A flat aluminium plate is screwed onto the ground end of a ceramic fuse body, 20.8 mm wide and reaching from 25.5 mm in front of the blade's centre to 14.5 mm behind it. This piece seals the joint against sand of 0.3 to 0.6 mm and hot gas, in up to 1 mm of height. From the blade's centre, x across and y to the rear, it must pass two 2.9 mm screws at (−6.8, 10.8) and (6.8, −19.5), a blade foot that seats on the plate (a 17 mm disc trimmed to 10 mm wide), a moving 0.15 mm wire at (0, −14.3), and a moving spring leg, 5 × 0.12 mm, at y = −21.5. A plastic slide in front of that leg, 5.8 mm wide and 2 mm thick, rises against the underside and must stop there. The plate may not rock when a handle pulls on it. 200,000 a year.

The plate must sit firmly, so the sheet is hard vulcanised fibre, 0.8 mm thick, on which the screws draw the plate down solid. Soft rubber would let it rock. A steel-rule die cuts it.

The outline stays 0.2 mm inside the ceramic's four sides. The opening for the foot has 0.3 mm of play on each side, so that the foot passes through and seats on the plate and not on the fibre.

The wire's hole is only 0.4 mm, too fine for steel rule, so a needle pierces it. The wire runs free in it, but a 0.3 mm grain cannot pass beside it. The leg gets a slot of 7 × 1.2 mm. That is narrower than the slide is thick, so 1.4 mm of the slide's top meets solid fibre and stops there. Screw holes are 3.4 mm.

The model, in FreeCAD:

```python
"""Top gasket."""

import FreeCAD as App
import Part
from FreeCAD import Vector

FOOT_D = 17
FOOT_W = 10
BODY_W = 20.8
FRONT, REAR = -25.5, 14.5
LEG_SLOT_L, LEG_SLOT_W = 7, 1.2
GASKET_T, GASKET_INSET, GASKET_R = 0.8, 0.2, 2  # hard fibre: the screws draw the plate down solid on it
FOOT_PLAY = 0.3  # a side, so that the blade's foot passes the gasket and seats on the plate
NEEDLE_D = 0.4  # the wire runs free in the top gasket, but no grain of 0.3 passes beside it
SCREW_HOLE_D = 3.4
SCREWS = [(-6.8, 10.8), (6.8, -19.5)]
LEG_Y = -21.6
WIRE_Y = -14.3


def foot_section(play=0):
    """The blade's foot: a disc, trimmed on both sides to pass through the cavity."""
    disc = Part.makeCylinder(FOOT_D / 2 + play, GASKET_T)
    width = FOOT_W + 2 * play
    return disc.common(Part.makeBox(width, 2 * FOOT_D, GASKET_T, Vector(-width / 2, -FOOT_D, 0)))


def slot(length, width, y):
    """A slot along x with round ends, centred on x = 0."""
    r = width / 2
    x = length / 2 - r
    edges = [
        Part.LineSegment(Vector(-x, y - r, 0), Vector(x, y - r, 0)).toShape(),
        Part.Arc(Vector(x, y - r, 0), Vector(x + r, y, 0), Vector(x, y + r, 0)).toShape(),
        Part.LineSegment(Vector(x, y + r, 0), Vector(-x, y + r, 0)).toShape(),
        Part.Arc(Vector(-x, y + r, 0), Vector(-x - r, y, 0), Vector(-x, y - r, 0)).toShape(),
    ]
    return Part.Face(Part.Wire(edges)).extrude(Vector(0, 0, GASKET_T))


sheet = Part.makeBox(
    BODY_W - 2 * GASKET_INSET,
    REAR - FRONT - 2 * GASKET_INSET,
    GASKET_T,
    Vector(-BODY_W / 2 + GASKET_INSET, FRONT + GASKET_INSET, 0),
)
corners = [e for e in sheet.Edges if e.BoundBox.ZLength > GASKET_T / 2]
sheet = sheet.makeFillet(GASKET_R, corners)

blade_opening = foot_section(FOOT_PLAY)
screw_holes = [Part.makeCylinder(SCREW_HOLE_D / 2, GASKET_T, Vector(x, y, 0)) for x, y in SCREWS]
wire_hole = Part.makeCylinder(NEEDLE_D / 2, GASKET_T, Vector(0, WIRE_Y, 0))
leg_slot = slot(LEG_SLOT_L, LEG_SLOT_W, LEG_Y)

for opening in [blade_opening, *screw_holes, wire_hole, leg_slot]:
    sheet = sheet.cut(opening)

result = sheet
Part.show(result)
```
